Four identical plain bearings support the idlers in each servo, so we need 40,000 a year. They must not turn or shift in their aluminium seats, 4.00 mm H7.

Two hold the ends of a hardened 2.00 mm axle, which slides in at assembly and should then have next to no play. The other two carry 1.98 mm ground steel pivots, 2.3 mm long, at up to 1,010 rpm. The worst radial load is 235 N, at stall, on an axle end.

Gears rub lightly on the inner end face, which must stand at least 0.1 mm proud of the aluminium. Length available is 2.5 mm. Grease is applied once, at assembly.

Load and slow, greased running point to phosphor bronze, turned from bar and reamed in the same chucking so that bore and outside are concentric.

The outside is 4.02 mm, a press fit. With a js7 tolerance it stays tight even in the largest H7 seat. The bore is 2.01 mm before pressing and closes to about the axle's size; the 1.98 mm pivots keep their running play.

Length is 2.4 mm. After the bore's chamfer 2.3 mm carries load, so the pressure at stall is 235 / (2 × 2.3) = 51 MPa.

Both outer edges have 0.2 mm chamfers that lead the bush into its seat either way round. The bore is chamfered by 0.1 mm at one end only. That end faces the gears, where the axle or pivot goes in.

The model, in build123d:

```python
"""Bush."""

from build123d import *

PIN_D = 2
BUSH_D = 4
BUSH_L = 2.4
BUSH_BORE = PIN_D + 0.01  # it closes to the axle's size as the bush is pressed in
PRESS = 0.02
BREAK = 0.1
UP = (Align.CENTER, Align.CENTER, Align.MIN)


def rim(part, z, radius, x=0.0):
    """The round edge of this radius at height z, about the axis at x."""
    return [e for e in part.edges().filter_by(GeomType.CIRCLE)
            if abs(e.radius - radius) < 1e-4 and (e.arc_center - Vector(x, 0, z)).length < 1e-4]


with BuildPart() as bush:
    Cylinder((BUSH_D + PRESS) / 2, BUSH_L, align=UP)
    chamfer(bush.edges().filter_by(GeomType.CIRCLE), 2 * BREAK)
    Hole(BUSH_BORE / 2)
    chamfer(rim(bush, BUSH_L, BUSH_BORE / 2), BREAK)

result = bush.part
```
